All supplies enter a robot's base through one removable rear closure. Its centre is the datum, x across and y up.

- It covers a 104 x 124 mm window and seals on a flat gasket round it.
- The base has M4 threads at (±62, ±72), (±58, ±24) and (0, ±72).
- It carries two M25 sockets (31 mm collars, nuts 30 across flats), one M16 socket (20, 19), and air fittings M14 (18, 17), M12 (15, 15) and M10 (13, 13). All nuts must lie inside the window.
- It carries a battery case: a 66 x 58 mm tub with 4 mm corners passes through, and an 86 x 66 mm flange stays outside, held by four M3 screws on 77 x 44 mm that need threads behind.
- It needs an M4 earth point on bare metal.
- Plugs are pulled by hand; the outside is wiped daily.
- 600 a year.

A flat sheet does this job: 2 mm DC01 steel, laser-cut with all its large openings in one pass. Steel takes clinch nuts for the battery case and conducts at the earth screw. The plate is painted, except at the earth point and the nut holes.

The outline is 138 x 156 mm with 5 mm corners, which leaves 7 and 6 mm outside the corner screws. A sharp outer edge, as the laser leaves it, would cut a hand that pulls a plug or wipes the plate. So the plate is deburred, and its outside edge is chamfered by 0.4 mm all round before painting.

The battery case is the largest item, so it takes the upper half, centred at y = 30. Its tub then ends at y = 59, inside the window's edge at 62. The two M25 sockets sit at the bottom, 38 mm apart, so their nuts, 34.6 mm across corners, clear each other. The smaller socket and the air fittings share a row at y = -15 between them and the case.

Fitting holes are 0.3 mm over thread size. The four 4.2 mm clinch-nut holes are drilled in a jig after cutting.

The part in FreeCAD (millimetres):

```python
"""Connector plate."""

import FreeCAD as App
import Part
from FreeCAD import Vector


def both_sides(*places):
    return [(x, side * y) for x, y in places for side in (1, -1)]


def corners(dx, dy, x=0, y=0):
    return [(x + i * dx, y + j * dy) for i, j in ((1, 1), (-1, 1), (-1, -1), (1, -1))]


CLEARANCE = {3: 3.4, 4: 4.5, 5: 5.5, 6: 6.6, 10: 11}
REAR_PLATE = (138, 156)
REAR_T = 2
EDGE_BREAK = 0.4  # the chamfer on the outer edge, where a hand meets it
REAR_HOLES = [*corners(62, 72), *corners(58, 24), *both_sides((0, 72))]  # the base's threads; the plate has clearance holes there
POWER_AT, SIGNAL_AT, USER_IN_AT, EARTH_AT = (-28, -42), (10, -42), (37, -15), (40, -52)
AIR_IN_AT, SUCTION_AT = [(-15, -15), (-38, -15)], (10, -15)
CASE_AT = (0, 30)
CASE_TUB = (66, 58)
CASE_CORNER = 4
CASE_SCREWS = corners(38.5, 22)
# thread diameters of the panel parts
BIG_SOCKET, USER_SOCKET = 25, 16
AIR_4, AIR_6, SUCTION = 10, 12, 14
PANEL_PLAY, CLINCH_HOLE_D = 0.3, {3: 4.2, 4: 5.4}


def rounded_box(length, width, height, radius, x=0, y=0, z=0):
    """A box centred on (x, y) that stands on z, with its upright edges rounded."""
    box = Part.makeBox(length, width, height, Vector(x - length / 2, y - width / 2, z))
    upright = [e for e in box.Edges if abs(e.CenterOfMass.z - z - height / 2) < 0.01]
    return box.makeFillet(radius, upright)


def pierce(places, d):
    """Round cutters that go right through the plate."""
    return [Part.makeCylinder(d / 2, REAR_T + 2, Vector(x, y, -1)) for x, y in places]


REAR_PLATE_HOLES = [(x + CASE_AT[0], y + CASE_AT[1]) for x, y in CASE_SCREWS]


def pierce_for(*fittings):
    """Cutters for the holes of panel parts, each given as its thread and place."""
    cutters = []
    for thread, place in fittings:
        cutters += pierce([place], thread + PANEL_PLAY)
    return cutters


plate = rounded_box(*REAR_PLATE, REAR_T, 5)
top_edges = [e for e in plate.Edges if e.CenterOfMass.z > REAR_T - 0.01]
plate = plate.makeChamfer(EDGE_BREAK, top_edges)  # on the outside; z = 0 lies on the gasket

cutters = pierce([*REAR_HOLES, EARTH_AT], CLEARANCE[4])
case_length, case_width = [size + 2 * PANEL_PLAY for size in CASE_TUB]
cutters.append(rounded_box(case_length, case_width, REAR_T + 2, CASE_CORNER + PANEL_PLAY, *CASE_AT, -1))
cutters += pierce_for((BIG_SOCKET, POWER_AT), (BIG_SOCKET, SIGNAL_AT), (USER_SOCKET, USER_IN_AT), (SUCTION, SUCTION_AT), *zip((AIR_4, AIR_6), AIR_IN_AT))
cutters += pierce(REAR_PLATE_HOLES, CLINCH_HOLE_D[3])

result = plate.cut(cutters)
Part.show(result)
```
